Design one slope of the pitched roof of a substation that stands in open country, in driving rain and storms of 35 m/s. With the wall's top and the house's middle line as zero, the ridge is at 270 mm, and the eave's outer edge lies 1200 mm out, from the wall's top up to 100 mm; a flat soffit closes the eave from below and ends 1170 mm out, the two end plates stand 4996 mm apart, and four rafters support the slope 1156 mm apart. Storm suction reaches about 1.1 kPa, two lifting lugs that carry a quarter of the 425 kg roof each stand on the slope, 800 mm out, and 400 slopes are needed a year.

Rain gets in at joints, so each slope is a single sheet from the ridge to the underside of the eave. It falls 170 mm over 1200 mm, about 8°. At the eave the sheet turns down into a fascia 100 mm high and then inward by 30 mm, where it meets the soffit's edge for welding. Between ridge and eave there is no joint; at the ridge 0.3 mm is left on each side for the weld.

One sheet over both slopes would need a blank nearly 2.7 m wide; half the roof unfolds to about 1.33 m and fits a 1.5 m sheet. The length of 4996 mm just fills the space between the end plates.

I use 2 mm DC01, which folds well and can be welded to rafters, lugs and end plates before the roof is painted as one. The bends are almost 5 m long and get an inside radius of 6 mm, to suit the long press brake.

The part in OpenSCAD (millimetres):

```openscad
// Roof sheet.

$fn = 96;

WIDTH = 2200;
LENGTH = 4800;
SKIN = 2;
LONG_BEND = 6;
EAVE = 100;
FASCIA = 100;
RIDGE = 270;
EAVE_LIP = 30;
ROOF_W = WIDTH + 2 * EAVE;
ROOF_L = LENGTH + 2 * EAVE;
ROOF_SLOPE = (RIDGE - FASCIA) / (ROOF_W / 2);

function unit(v) = v / norm(v);
function xy(p) = [p[0], p[1]];
function roof_height(x) = RIDGE - abs(x) * ROOF_SLOPE;

// Arc of radius r that rounds the corner p between its neighbours a and b.
function arc(a, p, b, r) =
    let (
        u = unit(a - p),
        v = unit(b - p),
        half = acos(u * v) / 2,
        centre = p + unit(u + v) * r / sin(half),
        from = p + u * r / tan(half) - centre,
        start = atan2(from[1], from[0]),
        sweep = sign(cross(p - a, b - p)) * (180 - 2 * half),
        steps = ceil($fn * abs(sweep) / 360)
    )
    [for (i = [0 : steps]) centre + r * [cos(start + sweep * i / steps), sin(start + sweep * i / steps)]];

// A polygon; a third number rounds that corner.
module outline(points) {
    n = len(points);
    polygon([
        for (i = [0 : n - 1])
            let (p = points[i])
            each len(p) == 3
                ? arc(xy(points[(i + n - 1) % n]), xy(p), xy(points[(i + 1) % n]), p[2])
                : [p]
    ]);
}

// Section of folded sheet. The metal lies left of the points; bends have the inside radius r.
module folded(points, t, r) {
    last = len(points) - 1;
    ways = [for (i = [0 : last - 1]) unit(points[i + 1] - points[i])];
    near = [
        for (i = [0 : last])
            let (p = points[i])
            i == 0 || i == last ? p
                : [p[0], p[1], cross(ways[i - 1], ways[i]) > 0 ? r + t : r]
    ];
    far = [
        for (i = [last : -1 : 0])
            let (
                before = ways[max(i - 1, 0)],
                after = ways[min(i, last - 1)],
                both = before + after,
                q = points[i] + [-both[1], both[0]] * t / (1 + before * after)
            )
            i == 0 || i == last ? q
                : [q[0], q[1], cross(before, after) > 0 ? r : r + t]
    ];
    outline(concat(near, far));
}

edge = ROOF_W / 2;

rotate([90, 0, 0])
    linear_extrude(height = ROOF_L - 2 * SKIN, center = true)
        folded([[edge - EAVE_LIP, 0], [edge, 0], [edge, FASCIA], [0.3, roof_height(0.3)]], SKIN, LONG_BEND);
```
